A vacuum oven dries powders in a heated, box-shaped chamber. This part is its floor with the lower half of both side walls.

- Inside 415 wide; the chamber is 345 high, and the upper half joins at mid-height.
- It runs 365.2 from the front rim to the back plate. The rim's opening has corner radii of 15, to be met flush.
- Full vacuum: 0.101 MPa from outside. Two stiffening hoops round the chamber leave at most 150 of free wall.
- Heaters outside bring the walls to 265 °C.
- A 12.7 suction pipe enters the left wall, its axis 15 ahead of the back plate and 25.5 above the floor, and must be gas-tight there.
- The side walls carry the rails of a shelf with 100 N on it.
- Vapour inside; the user wipes the chamber after each batch.
- Yearly need: 600.

Vacuum, heat and vapour point to 304 stainless, which can be welded tight and polished. The part is laser-cut and folded into a trough, then polished and passivated after welding.

The wall is 3.42 thick. Taken as a strip fixed at two hoops, it sees 0.101 × 150² ÷ (2 × 3.42²) = 97 MPa. That leaves little margin at 265 °C and is to be proved hot.

Both lower corners are bends with an inside radius of 15. They match the rim, leave no seam where powder would collect, and a cloth reaches into them. The joint to the upper half lies halfway up the sides, on flat wall, clear of the bends. The trough's outside height is 175.9.

The suction hole is 12.8, so the pipe fits with 0.1 of play and the weld has hardly a gap to fill. At 25.5 above the floor the whole hole lies on flat wall, above the bend. But its edge is only 25.5 − 6.4 − 15 = 4.1 from the bend, less than twice the wall, and folding would pull a finished hole oval. So it is laser-cut to 10 and bored to 12.8 after folding.

The part in CadQuery (millimetres):

```python
"""Chamber lower.

The origin is at mid-width and mid-length, on the underside of the floor; y runs toward the back plate.
MOUTH_Y and PORT_Y are measured from the face of the oven's door, VALVE_Z from the ground that the oven stands on.
"""

import cadquery as cq

T_WALL = 3.42
T_HEAVY = 4.76
HEIGHT = 1110
CASTOR_HEIGHT = 100
CABINET_HEIGHT = 584
DECK = CASTOR_HEIGHT + CABINET_HEIGHT
TOP = CASTOR_HEIGHT + HEIGHT
AXIS_Z = (DECK + TOP) / 2
CHAMBER_WIDTH, CHAMBER_DEPTH, CHAMBER_HEIGHT, CHAMBER_RADIUS = 415, 370, 345, 15
MOUTH_Y = 77
WALL_X, WALL_Z = CHAMBER_WIDTH / 2 + T_WALL, CHAMBER_HEIGHT / 2 + T_WALL
CHAMBER_END = MOUTH_Y + CHAMBER_DEPTH
SHELL_LENGTH = CHAMBER_DEPTH - T_HEAVY
SHELL_Y = CHAMBER_END - SHELL_LENGTH / 2
MAIN_TUBE = 12.7
PORT_Y = 432
PORT_PLAY = 0.1
VALVE_Z = 800


def chamber_half(ports):
    """Floor with half of each side wall; ports are (pipe diameter, height above the ground) in the left wall."""
    inside = (
        cq.Workplane("XY", origin=(0, 0, T_WALL))
        .box(CHAMBER_WIDTH, SHELL_LENGTH, CHAMBER_HEIGHT / 2, centered=(True, True, False))
        .edges("|Y and <Z")
        .fillet(CHAMBER_RADIUS)
    )
    half = (
        cq.Workplane("XY")
        .box(2 * WALL_X, SHELL_LENGTH, WALL_Z, centered=(True, True, False))
        .edges("|Y and <Z")
        .fillet(CHAMBER_RADIUS + T_WALL)
        .cut(inside)
    )
    for diameter, z in ports:
        port = (
            cq.Workplane("YZ", origin=(-WALL_X, PORT_Y - SHELL_Y, z - AXIS_Z + WALL_Z))
            .circle((diameter + PORT_PLAY) / 2)
            .extrude(T_WALL)
        )
        half = half.cut(port)
    return half


result = chamber_half([(MAIN_TUBE, VALVE_Z)])
```
